- Carries a magnetic encoder ring (bore 17, Ø24, 2 thick) on the end of a tube that turns with a robot joint's output.
- Datum: a fixed face, z away from it. A read head on this face is 2 mm thick, and the ring must run 0.5 mm above it.
- The tube, Ø9.98 with an 8 mm bore, ends at z 4.8.
- It runs in a flanged ball bearing seated on the same face. The inner race is Ø11.6, its top at z 0.8; the outer race begins at Ø11.7 and stands still.
- Wires leave through the tube's end and twist there. A fixed rubber grommet begins at z 7.
- Make 6,000 a year; nobody should have to set the gap.

The gap has to come from the part's own length. Its nose therefore stops on the bearing's inner race at z 0.8, and the ring's underside lies 1.7 mm further up, at 2.5: exactly 0.5 mm above the read head. The nose is Ø11.6 and widens as a cone, so it touches only the race that turns.

The ring is bonded on a Ø16.98 seat against a Ø19 shoulder. Bore, nose and seat are turned in one chucking, because a ring out of true would read as an angle error. Aluminium 6061-T6 is enough, since the hub carries almost no load.

The hub is bonded on the tube. A lip with an 8 mm hole covers the tube's sharp end, 0.4 mm away so that the nose always seats first. Its mouth is rounded to 0.7 mm for the wires. The hub ends at z 6, 1 mm below the grommet.

The part in CadQuery (millimetres):

```python
"""Encoder hub. Its nose stops on the inner ring of the support bearing, whose flange lies on the same face as the reader: that sets the air gap.
Here z = 0 is the underside of the encoder ring, 2.5 mm above that face."""

import cadquery as cq

BOND = 0.02  # comes off the seat's diameter, so that the encoder ring slides into place and is bonded there
EDGE = 0.3  # lead-in on small and thin pieces
TUBE_D = 10
TUBE_BORE = 8
RING_BORE = 17
RING_T = 2
AIR_GAP = 0.5
READER_T = 2
SUPPORT_FLANGE_T = 0.8
SUPPORT_RACE_D = 11.6
ENCODER_HUB_D, ENCODER_HUB_L, ENCODER_HUB_LIP = 19, 3.5, 0.8

nose, lip = SUPPORT_FLANGE_T - READER_T - AIR_GAP, ENCODER_HUB_L - ENCODER_HUB_LIP
seat_r = (RING_BORE - BOND) / 2

hub = (
    cq.Workplane("XZ")
    # nose and seat of the encoder ring
    .moveTo(TUBE_D / 2 + 0.2, nose)
    .lineTo(SUPPORT_RACE_D / 2, nose)
    .lineTo((RING_BORE - 3) / 2, 0)
    .lineTo(seat_r - EDGE, 0)
    .lineTo(seat_r, EDGE)
    .lineTo(seat_r, RING_T)
    # flange
    .lineTo(ENCODER_HUB_D / 2, RING_T)
    .lineTo(ENCODER_HUB_D / 2, ENCODER_HUB_L - EDGE)
    .lineTo(ENCODER_HUB_D / 2 - EDGE, ENCODER_HUB_L)
    # rounded lip over the end of the tube
    .lineTo(TUBE_BORE / 2 + 0.7, ENCODER_HUB_L)
    .tangentArcPoint((-0.7, -0.7), relative=True)
    .lineTo(TUBE_BORE / 2, lip)
    .lineTo(TUBE_D / 2, lip)
    .lineTo(TUBE_D / 2, nose + 0.2)
    .close()
    .revolve(360, (0, 0, 0), (0, 1, 0))
)

result = hub
```
